Behind a motor's front bearing sits a retainer that clamps the outer ring into the flange. It is out of reach once the rotor is in place. Datum: the bearing's rear face, on the axis; z rearward.

- Bearing: 62 mm outside; the outer ring's flat face begins at 52.4 mm diameter. Thrust from the shaft is 196 N rearward.
- Flange: four bosses, 8 mm wide, on a 79 mm circle at 45°, with faces at z -1.25. Four M4 screws come through them from the front and end at z 3.
- The ring must be clamped whatever the tolerances, with no shims.
- The shaft's 38 mm collar turns inside.
- The winding begins at z 7; the frame's bore is 116 mm.
- 12,000 a year.

The screws can only be turned from the front, so the retainer has to be the nut. I blank it from C45 as a ring of 91 mm outside and 54 mm bore, 4 mm thick, with four M4 threads straight through. The screws end flush with its back, and 4 mm stays free to the winding.

A recess 1 mm deep and 62.2 mm wide fits over the bearing and centres the ring, but leaves it free to turn. So two guide studs go into its threads first and out through the flange's holes; they keep the other two threads in line until their screws are in. The bosses lie 1.25 mm below the bearing's face, so the retainer touches the bearing first and stands 0.25 mm off the bosses. The screws spring it across that gap. This spring takes up the tolerances in place of shims.

The 54 mm bore bears on the outer ring only and clears the turning collar by 8 mm all round. Zinc plating keeps rust away from the bearing.

CAD program (FreeCAD, mm):

```python
"""Bearing retainer. Its recess bears on the outer ring; four M4 draw it toward the flange from outside.

z = 0 is the retainer's front face, 1 mm ahead of the bearing's rear face; z runs rearward.
"""

import math
import FreeCAD as App
import Part
from FreeCAD import Vector

FRONT_BEARING = (30, 62, 16)
RETAINER_D = 91
RETAINER_BORE = 54
RETAINER_T = 4
RETAINER_PCD = 79
RETAINER_RECESS, RETAINER_PLAY = 1, 0.2  # centres it on the bearing


def polar(radius, angle):
    return radius * math.cos(math.radians(angle)), radius * math.sin(math.radians(angle))


RETAINER_SPOTS = [polar(RETAINER_PCD / 2, 45 + 90 * k) for k in range(4)]

RETAINER_RECESS_D = FRONT_BEARING[1] + RETAINER_PLAY

retainer = Part.makeCylinder(RETAINER_D / 2, RETAINER_T)
retainer = retainer.cut(Part.makeCylinder(RETAINER_BORE / 2, RETAINER_T))
retainer = retainer.cut(Part.makeCylinder(RETAINER_RECESS_D / 2, RETAINER_RECESS))
retainer = retainer.cut(Part.makeCone(RETAINER_RECESS_D / 2 + 0.3, RETAINER_RECESS_D / 2, 0.3))
for x, y in RETAINER_SPOTS:
    retainer = retainer.cut(Part.makeCylinder(4 / 2, RETAINER_T, Vector(x, y, 0)))

result = retainer
Part.show(result)
```
